- Post on which a camera carriage is wound up and down by hand.
- Datum: middle of the post's lower end; y to the rear, z up.
- Foot: holds the front in a groove 25.2 wide, 5.5 deep and 58 high, with M5 threads at z 12 and 46.
- Carriage: runs on the front and rear faces in a way of 25.08 mm, and on the sides between a wall and a plastic gib, which is set to take out the side play and to drag enough to carry the camera unlocked. At home it spans z 189 to 275; it goes 12 down to a stop at the rear and 170 up to a cap.
- Rack: 6 x 12 x 310 mm from z 110, its back at y -5.5, with M3 threads in it at z 130, 220, 310 and 400.
- Load: 100 N down, 325 mm ahead of the axis.
- Within visitors' reach; 60 a year.

A carriage with 0.08 mm of play needs truer faces than drawn bar has, so the post is milled on all four sides to 25 mm square, front and rear in one pass round the bar. The two sides are milled in another such pass, since the gib is set once and must neither jam nor let the camera sink at any height. It is solid 6061-T6, 445 mm long: the carriage's top at 275 plus 170 of lift.

The hand's load bends it with 32.5 N m. Even if I count a 6.2 mm strip as missing through the whole depth, for groove and holes, the stress is about 17 MPa.

The rack lies in a front groove 6.2 wide and 7 deep. Its screws come from behind, with heads sunk 7 mm so that the carriage passes over them. Two 5.5 mm holes take the foot's screws. An M6 thread at z 172 holds the lower stop, whose 10 mm head meets the carriage at 177, and another in the top holds the cap. The sides have shallow grooves. Long edges are chamfered 0.5 for hands.

The part in build123d (millimetres):

```python
"""Column."""

import math
from build123d import *

PITCH = {2.5: 0.45, 3: 0.5, 4: 0.7, 5: 0.8, 6: 1}
CLEAR = {2.5: 2.9, 3: 3.4, 4: 4.5, 5: 5.5, 6: 6.6}
CAP_HEAD = {2.5: (4.5, 2.5, 2), 3: (5.5, 3, 2.5), 4: (7, 4, 3), 5: (8.5, 5, 4), 6: (10, 6, 5)}
COUNTERBORE = {3: 6.2, 4: 7.6}
FOOT_H = 10
BAR = 20
BAR_TOP = FOOT_H + BAR
COLUMN = 25
COLUMN_EDGE = 0.5
COLUMN_TOP = 475
COLUMN_L = COLUMN_TOP - BAR_TOP
GROOVE_W, GROOVE_DEEP, RACK_SINK = 6.2, 2, 7
COLUMN_SCREW_ZS, COLUMN_THREAD = (42, 76), 12
RACK_Z = 140
RACK_SCREWS = (20, 110, 200, 290)
RACK_GRIP = 11
CARRIAGE_Z0 = 219
LIFT_DOWN = 12
LIFT_STOP_Z = CARRIAGE_Z0 - LIFT_DOWN - CAP_HEAD[6][0] / 2
UP = (Align.CENTER, Align.CENTER, Align.MIN)
DOWN = (Align.CENTER, Align.CENTER, Align.MAX)
Y = Vector(0, 1, 0)


def facing(point, way, across=None):
    """A place whose z points along way."""
    return Location(Plane(point, x_dir=across, z_dir=way))


def hole(d, depth, mouth=0):
    """A hole below each active place, with a lead-in at its mouth."""
    Cylinder(d / 2, depth, align=DOWN, mode=Mode.SUBTRACT)
    if mouth:
        Cone(d / 2, d / 2 + mouth, mouth, align=DOWN, mode=Mode.SUBTRACT)


def drilled_depth(d, depth):
    return depth + 2 * PITCH[d]


def tapped(d, depth):
    """A blind thread, with its core hole going deeper."""
    hole(d, depth)
    hole(d - PITCH[d], drilled_depth(d, depth))


def counterbored(d, sink, depth, mouth=0):
    hole(COUNTERBORE[d], sink, mouth)
    hole(CLEAR[d], depth)


rear = lambda heights: [facing((0, COLUMN / 2, z - BAR_TOP), Y) for z in heights]
with BuildPart() as column:
    Box(COLUMN, COLUMN, COLUMN_L, align=UP)
    chamfer(column.faces().filter_by(Axis.X).edges(), COLUMN_EDGE)
    with BuildSketch():
        with Locations((0, -COLUMN / 2)):
            Rectangle(GROOVE_W, 2 * RACK_SINK)
        with GridLocations(COLUMN, 0, 2, 1):
            Rectangle(2 * GROOVE_DEEP, GROOVE_W)
    extrude(amount=COLUMN_L, mode=Mode.SUBTRACT)
    mouths = column.edges(Select.LAST).filter_by(Axis.Z).group_by(lambda edge: round(math.hypot(edge.center().X, edge.center().Y), 1))[-1]
    chamfer(mouths, COLUMN_EDGE)
    with Locations((0, 0, COLUMN_L), *rear([LIFT_STOP_Z])):
        tapped(6, COLUMN_THREAD)
    with Locations(*rear(COLUMN_SCREW_ZS)):
        hole(CLEAR[5], COLUMN)
    with Locations(*rear([RACK_Z + z for z in RACK_SCREWS])):
        counterbored(3, COLUMN - RACK_SINK - RACK_GRIP, COLUMN)

result = column.part
```
